- Job: pass a servomotor's torque to the hollow input shaft of a robot's waist reducer.
- Driving pinion: 34 teeth, module 3, 20° pressure angle, 29 mm wide, axis 255 mm away. The gear must turn at a quarter of its speed.
- Input shaft: a 123.96 mm spigot standing 33 mm above its shoulder, with eight M6 threads on a 138 mm circle in that shoulder. A bearing sits above the spigot.
- Room: 428 mm across and 36 mm high from the shoulder.
- Load: 72 N m at the pinion at peak, in both directions, with frequent reversals.
- Speed: up to 780 rpm, in a closed, greased housing.
- Play in the mesh shows at the tool, 3.2 m out, after a further 36:1.
- 400 a year.

A quarter of the speed means 136 teeth, a 408 mm pitch circle and 414 mm over the tips. The peak tooth force is 72 / 0.051 = 1.4 kN. On a 25 mm face that bends the teeth with only about 40 MPa, so wear decides the material: the rim runs at 16.7 m/s. I use 42CrMo4, hobbed, with induction-hardened teeth. The bore is ground afterwards, and the flanks are ground true to it.

The face is 4 mm narrower than the pinion, so it stays fully in mesh if the two sit slightly off in height. Each gear's teeth are thinned by 0.15 mm. The 0.3 mm of play comes to about 0.13 mm at the tool.

Six 90 mm holes take out about 7.5 kg that the motor would otherwise spin up. They leave an 18 mm rim under the teeth and 47 mm between holes. The 124 mm bore centres the gear, and eight 6.6 mm holes take its screws.

The part in CadQuery (millimetres):

```python
"""Centre gear."""

import math
import cadquery as cq


def polar(length, angle):
    return (length * math.cos(math.radians(angle)), length * math.sin(math.radians(angle)))


def both(size):
    return (-size, size)


LEAD_IN = 1
CLEAR = {3: 3.4, 4: 4.5, 5: 5.5, 6: 6.6, 8: 9, 10: 11, 12: 13.5, 16: 17.5, 24: 26}
MODULE = 3
GEAR_TEETH = 136
GEAR_WIDTH = 25
GEAR_BORE = 124
GEAR_RING = (138, 8)
GEAR_HOLES = (274, 6)
GEAR_HOLE_D = 90
BACKLASH = 0.15


def involute_gear(teeth):
    """The outline of a 20 degree spur gear with a tooth on +x. The radius that the hob leaves in the roots is left off"""
    pitch, angle = MODULE * teeth / 2, math.radians(20)
    base, root, tip = pitch * math.cos(angle), pitch - 1.25 * MODULE, pitch + MODULE

    def half_tooth(r):
        roll = math.acos(min(base / r, 1))
        return math.degrees((math.pi * MODULE / 2 - BACKLASH) / (2 * pitch) + math.tan(angle) - angle - math.tan(roll) + roll)

    outline = cq.Workplane("XY").moveTo(*polar(root, -half_tooth(root)))
    for k in range(teeth):
        middle = 360 * k / teeth
        rise, fall = ([polar(r, middle + side * half_tooth(r)) for r in (root, pitch, tip)] for side in both(1))
        if k:
            outline = outline.lineTo(*rise[0])
        outline = outline.threePointArc(rise[1], rise[2]).lineTo(*fall[2]).threePointArc(fall[1], fall[0])
    return outline.close()


def drill_ring(body, circle, count, d):
    """Through holes on a bolt circle; the first lies half a pitch from the x axis."""
    return (
        body.faces(">Z")
        .workplane(origin=(0, 0, GEAR_WIDTH))
        .polarArray(circle / 2, 180 / count, 360, count)
        .hole(d)
    )


gear = involute_gear(GEAR_TEETH).extrude(GEAR_WIDTH)
gear = gear.faces(">Z").workplane(origin=(0, 0, GEAR_WIDTH)).hole(GEAR_BORE)
gear = gear.faces(">Z").edges(cq.selectors.NearestToPointSelector((0, 0, GEAR_WIDTH))).chamfer(LEAD_IN)
gear = drill_ring(gear, *GEAR_HOLES, GEAR_HOLE_D)
gear = drill_ring(gear, *GEAR_RING, CLEAR[6])

result = gear
```
